This piece joins the guide blocks of a dispensing robot's table drive to the table above, reaching round a fixed cover that lies between them. Datum: middle of the drive, tops of the blocks z = 0.

Two blocks, 32 mm wide, sit at x = ±29, each with M3 threads on a 25 mm square. The cover's skirts hang at x = ±64.8 to ±66, down to z = 0.5; the underside of its top is at z = 15.3. Dirt strips at x = ±60 rise to z = -6.5. The table's underside must lie at z = 21. A belt clamp below takes two M3 screws 20 mm apart along the travel, at x = 1.5 mm off centre. A sensor vane screws to one end face with two M3 screws, at x = -22.5 and -29.5, z = 5.5.

There are 392 mm between the rubber buffers, and 308 mm of travel is needed. The load is 10 kg, which may sit to one side. Glue drips are likely. 300 a year.

Travel sets the length: 392 - 308 = 84 mm. The rest is a section that wraps round the cover, milled from 6061 plate, underside first, then the top.

The middle is 11 mm thick and stays 4.3 mm below the cover's top, with the M3 heads sunk. Beyond x = 61 a trough drops to z = -0.5, so the skirt's edge clears it by 1 mm. The arm under the trough is 5 mm thick and passes 1 mm above the dirt strips. Outside the skirt, 8 mm walls rise to the table at z = 21. They are just wide enough for M4 threads and 4 mm dowels with 2 mm of metal on each side.

The thin arm is the weakest place. With all 10 kg on one wall, 98 N × 11 mm over a section modulus of 84 × 5² / 6 = 350 mm³ gives 3 MPa, so stiffness and room decide the sizes, not strength. Anodising stands up to wiping.

The model, in FreeCAD:

```python
"""Saddle. Here x runs along the travel, and y is the brief's x, across the drive."""

import math
import FreeCAD as App
import Part
from FreeCAD import Vector

RIGHT = Vector(1, 0, 0)
DOWN = Vector(0, 0, -1)
SHEET = 1.52
PLATE_10 = 9.53
PITCH = {3: 0.5, 4: 0.7, 5: 0.8, 6: 1.0}
CLEARANCE = {3: 3.4, 4: 4.5, 5: 5.5, 6: 6.6}
COUNTERBORE = {3: 6.5, 4: 8, 6: 11}
DOWEL_DEPTH = {4: 6, 6: 10}
DOWEL_FIT = 0.02
DRILL_POINT = 140
LEAD_IN = 0.4
BASE_TOP = 112
DECK_TOP = BASE_TOP - SHEET
RAIL_V = 29
BLOCK_TOP, BLOCK_HOLES = 16, 25
BED_TOP = 1
CARRIAGE_HALF, CARRIAGE_T, CARRIAGE_GRIP = 42, 11, 6.5
BUMPER_W = 21.5
SENSOR_V = 14.5
FLAG_HOLES = (8, 15)
Y_SEAT = DECK_TOP - BED_TOP
TABLE_TOP = 156
SADDLE_Z = Y_SEAT + BLOCK_TOP
SADDLE_HALF, SADDLE_WALL, SADDLE_CROWN, SADDLE_RECESS, SADDLE_LOW, SADDLE_FLOOR = 76, 8, 61, 47, -5.5, -0.5
SADDLE_TOP, SADDLE_ROUND = TABLE_TOP - PLATE_10 - SADDLE_Z, 3


def clear(points, way, thread, depth, sink):
    """Clearance holes for screws, counterbored by sink."""
    cutters = []
    for p in points:
        cutters.append(Part.makeCylinder(CLEARANCE[thread] / 2, depth, Vector(*p), way))
        cutters.append(Part.makeCylinder(COUNTERBORE[thread] / 2, sink, Vector(*p), way))
    return cutters


def pilot(at, way, d, depth):
    """The drilled hole that a tap or reamer follows."""
    point = d / 2 / math.tan(math.radians(DRILL_POINT / 2))
    return [
        Part.makeCylinder(d / 2, depth, at, way),
        Part.makeCone(d / 2, 0, point, at + way * depth, way),
    ]


def tapped(points, way, thread, depth):
    cutters = []
    for p in points:
        at = Vector(*p)
        cutters.append(Part.makeCylinder(thread / 2, depth, at, way))
        cutters += pilot(at, way, round(thread - PITCH[thread], 1), depth + 3 * PITCH[thread])
    return cutters


def reamed(points, way, d, depth):
    cutters = []
    for p in points:
        at = Vector(*p)
        cutters.append(Part.makeCone(d / 2 + LEAD_IN, d / 2, LEAD_IN, at, way))
        cutters.append(Part.makeCylinder(d / 2, depth, at, way))
        cutters += pilot(at, way, round(d - 0.2, 1), depth + 0.5)
    return cutters


def dowelled(points, way, d):
    """Blind holes in which dowels are pressed home."""
    return reamed(points, way, d - DOWEL_FIT, DOWEL_DEPTH[d])


def grid(xs, ys, zs):
    return [(x, y, z) for x in xs for y in ys for z in zs]


def both(size, middle=0):
    return (middle - size, middle + size)


def symmetric(half):
    """The right half of an outline, from the bottom up, and its mirror image."""
    return half + [(-y, z) for y, z in reversed(half)]


CLAMP_MOUNT = [(u, 1.5) for u in both(10)]
BLOCK_POINTS = [p for v in both(RAIL_V) for p in grid(both(BLOCK_HOLES / 2), both(BLOCK_HOLES / 2, v), [CARRIAGE_T])]
CARRIER_HOLES = {
    "guide blocks": clear(BLOCK_POINTS, DOWN, 3, CARRIAGE_T, CARRIAGE_T - CARRIAGE_GRIP),
    "belt block": clear([(u, v, CARRIAGE_T) for u, v in CLAMP_MOUNT], DOWN, 3, CARRIAGE_T, CARRIAGE_T - CARRIAGE_GRIP),
    "flag": tapped([(-CARRIAGE_HALF, -SENSOR_V - s, BUMPER_W - BLOCK_TOP) for s in FLAG_HOLES], RIGHT, 3, 7),
}
SADDLE_SCREW_V, SADDLE_SCREW_U = SADDLE_HALF - SADDLE_WALL / 2, 33
SADDLE_HOLES = {
    **CARRIER_HOLES,
    "table": tapped(grid(both(SADDLE_SCREW_U), both(SADDLE_SCREW_V), [SADDLE_TOP]), DOWN, 4, 9),
    "dowels": dowelled(grid([0], both(SADDLE_SCREW_V), [SADDLE_TOP]), DOWN, 4),
}

inner = SADDLE_HALF - SADDLE_WALL
section = symmetric([
    (SADDLE_RECESS, 0), (SADDLE_RECESS, SADDLE_LOW), (SADDLE_HALF, SADDLE_LOW), (SADDLE_HALF, SADDLE_TOP), (inner, SADDLE_TOP),
    (inner, SADDLE_FLOOR), (SADDLE_CROWN, SADDLE_FLOOR), (SADDLE_CROWN, CARRIAGE_T),
])
points = [Vector(-CARRIAGE_HALF, y, z) for y, z in section]
saddle = Part.Face(Part.makePolygon(points + points[:1])).extrude(Vector(2 * CARRIAGE_HALF, 0, 0))

# the two long outer edges at the bottom
low_edges = [
    e for e in saddle.Edges
    if abs(abs(e.CenterOfMass.y) - SADDLE_HALF) < 0.001 and abs(e.CenterOfMass.z - SADDLE_LOW) < 0.001
]
saddle = saddle.makeFillet(SADDLE_ROUND, low_edges)
saddle = saddle.cut([cutter for group in SADDLE_HOLES.values() for cutter in group])

result = saddle.removeSplitter()
Part.show(result)
```
